The middle feeder lug of a 480 V panelboard sits on a live strap, 55 mm wide and 6 thick, that runs down over a moulded support. We want insulation round the place where the cable enters, so that stray strands can't reach out sideways and the earthed screw heads in the support are covered.

Datum is the M6 screw that holds strap to support. The part goes between those two, in a gap of 1 mm. The strap ends 11 mm below the screw. The lug's mouth is 20 mm above it, and the lug's top stands 34 mm in front of the strap's back. The support's two screw wells, 14.5 mm across, are 16 mm above and below the screw. A steel plate on the strap's back begins 39 mm above it. 2,000 a year, dry indoor air.

A trough answers both needs: its floor covers the wells and its sides screen the cable. It is vulcanised fibre 1 mm thick, which fills the gap under the strap, so the strap screw traps it through a 6.6 mm hole and it needs no fixing of its own.

The trough is 61 mm wide outside and 59 inside, 2 mm clear of the strap on each side. Its sides are 40 mm high, 5 above the top of the lug. It runs from 29 mm below the screw to 38 above. That is 18 mm past the strap's end, 18 past the lug's mouth, and 1 short of the steel plate.

The blank is cut on a steel-rule die and folded hot over a form. The inside radius is 2 mm, twice the thickness, because fibre cracks in a sharp fold.

The model, in CadQuery:

```python
"""Strap sheet. A trough round the mouth of the middle lug. It is trapped under the strap and covers the wells of the base."""

import cadquery as cq

CLEAR = {4: 4.5, 5: 5.5, 6: 6.6, 8: 9, 10: 11}  # clearance hole for each thread size
BAR_W = 55
WRAP_T, WRAP_W, WRAP_HIGH, WRAP_FROM, WRAP_TO = 1, BAR_W + 6, 40, -29, 38


def trough(width, bottom, radius):
    """A block as long and as high as the sheet, with its lower long edges rounded."""
    return (
        cq.Workplane("XY", origin=(0, WRAP_FROM, bottom))
        .box(width, WRAP_TO - WRAP_FROM, WRAP_HIGH - bottom, centered=(True, False, False))
        .faces("<Z")
        .edges("|Y")
        .fillet(radius)
    )


sheet = trough(WRAP_W, 0, 3 * WRAP_T).cut(trough(WRAP_W - 2 * WRAP_T, WRAP_T, 2 * WRAP_T))
sheet = sheet.cut(cq.Workplane("XY").circle(CLEAR[6] / 2).extrude(2 * WRAP_T, both=True))

result = sheet
```
